Twenty a year of the bar that carries the rear emulsion trough and tilts with it. It spans 1,295 mm between two 10 mm thick arms, each with two countersunk M6 holes, 10 mm above and below the bar's middle line.

The trough hangs on two hooks that drop over the bar 140 mm either side of its centre. They must always land in the same place sideways; each hook has a 6.6 mm upright hole over the bar for that. Trough and emulsion weigh about 3 kg. When the lip presses on the mesh, each hook pushes the bar back with up to 157 N, and it may give 3 mm. With the trough level, another beam's top lies 50 mm below the middle line. Expect drips and wet cloths.

Bending under the lip's push sets the section. With 157 N at each hook, 507 mm from the arms, a 6061 bar 30 mm deep and 40 high gives about 2.1 mm in the middle. At 20 mm deep it would give 3.4 times as much and miss the 3 mm. Stress is only 157 x 507 / 6,000 = 13 MPa.

The 40 mm height takes two M6 threads at each end, 20 apart and 20 deep, and leaves 30 mm above the beam below.

For the hooks, two holes of 5.98 mm are reamed 12 deep in the top face, 140 either side of the centre. A pressed 6 x 20 dowel stands 8 mm proud in each and finds the hook's hole, so a washed trough goes back to its place.

The bar is sawn from extruded stock and anodised.

CAD program (build123d, mm):

```python
"""Rear trough bar."""

from functools import cache
from build123d import *

SIDES = (-1, 1)
BAR_W, BAR_H, END_HOLES = 20, 40, 20
TROUGH_BAR_W = 30
STAGGER = 37
ARM_U = 684.5
HOLDER_U = 140
HOLDER_PIN_IN = 12  # dowels in the bars place the troughs sideways
PIN_SEAT = 5.98
X, Y, Z = Vector(1, 0, 0), Vector(0, 1, 0), Vector(0, 0, 1)
CUT = Mode.SUBTRACT
STANDING = (Align.CENTER, Align.CENTER, Align.MIN)
BLIND = {3: 10, 4: 12, 5: 14, 6: 20, 8: 19}  # depths of blind tapped holes


def at(point, way=Z, x=None):
    """A place whose z points along way; if that is level, its y points up."""
    return Location(Plane(point, x_dir=x or (Z.cross(way) if abs(way.Z) < 0.5 else X), z_dir=way))


def pair(pitch, about=0):
    return (about - pitch / 2, about + pitch / 2)


def pegs(points, way, d, length, mode=Mode.ADD):
    with Locations(*(at(p, way) for p in points)):
        Cylinder(d / 2, length, align=STANDING, mode=mode)


def holes(points, way, d, depth):
    pegs(points, way, d, depth, CUT)


def beam(length, taps=(), wide=BAR_W, dowels=()):
    with BuildPart() as p:
        Box(length, wide, BAR_H)
        for s in SIDES:
            holes([(s * length / 2, 0, z) for z in pair(END_HOLES)], X * -s, 6, BLIND[6])
        for x in taps:
            holes([(x, wide / 2, 0)], -Y, 4, BLIND[4])
        for x in dowels:
            holes([(x, 0, BAR_H / 2)], -Z, PIN_SEAT, HOLDER_PIN_IN)
    return p.part


@cache
def make_rear_trough_bar():
    return beam(2 * (ARM_U - STAGGER), wide=TROUGH_BAR_W, dowels=pair(2 * HOLDER_U))


result = make_rear_trough_bar()
```
